- Collects one pole of six solar strings, 15 A at most each, and passes up to 63 A on to a breaker.
- Datum: centre of the underside; x along, z up (mm).
- Sits in an insulating hood that leaves 80.6 x 12.6 at z 16, with the roof 0.3 above that.
- The hood has wire mouths at z 6.5: seven at x -35 to 19, every 9, for ferrules on 4 and 6 mm² wire; one at x 32 for a 25 mm² ferrule.
- Some small wires come from one side, some from the other.
- Above each mouth a well in the hood admits a key. It has room for a 5 mm screw, or 8 mm at x 32.
- Air up to 80 °C.

Eight wires have to be clamped separately in 80 mm. The part is a solid bar, 12 x 16 mm, cut from drawn brass, with a cross hole for each wire and a screw on top.

The holes are 5.2 mm for the small ferrules and 9 mm for the large one. They run right through, so a wire can enter from either side, and 0.5 mm chamfers on one side lead most ferrules in. Between neighbouring small holes 3.8 mm of metal remains.

The height serves the threads. Above the 9 mm hole there are 5 mm for the M8 screw, four turns; above the small holes 6.9 mm for M5, more than eight.

At the large way, the weakest section, about 44 mm² of brass is left, so 63 A averages 1.4 A/mm². Copper isn't needed at that level, and free-cutting C360 drills and taps quickly. Tin keeps the contact faces from tarnishing.

The part in CadQuery (millimetres):

```python
"""Busbar."""

import cadquery as cq

STRINGS = 6
BAR_W = 12
BAR_H = 16
BAR_LENGTH = 80
WAY_PITCH, WAY_X, MAIN_X, WAY_Z, WAY_D, MAIN_D, LEAD_IN = 9, -35, 32, 6.5, 5.2, 9, 0.5
CLAMP = {WAY_D: 5, MAIN_D: 8}  # each way's screw
BAR_WAYS = [*[(WAY_X + i * WAY_PITCH, WAY_D) for i in range(STRINGS + 1)], (MAIN_X, MAIN_D)]

length = BAR_LENGTH
ways = BAR_WAYS

bar = cq.Workplane("XY").box(length, BAR_W, BAR_H, centered=(True, True, False))
for x, d in ways:
    bar = (
        bar.copyWorkplane(cq.Workplane("XZ", origin=(x, -BAR_W / 2, WAY_Z)))
        .cskHole(d, d + 2 * LEAD_IN, 90)
        .copyWorkplane(cq.Workplane("XY", origin=(x, 0, BAR_H)))
        .hole(CLAMP[d], BAR_H - WAY_Z)
    )

result = bar
```
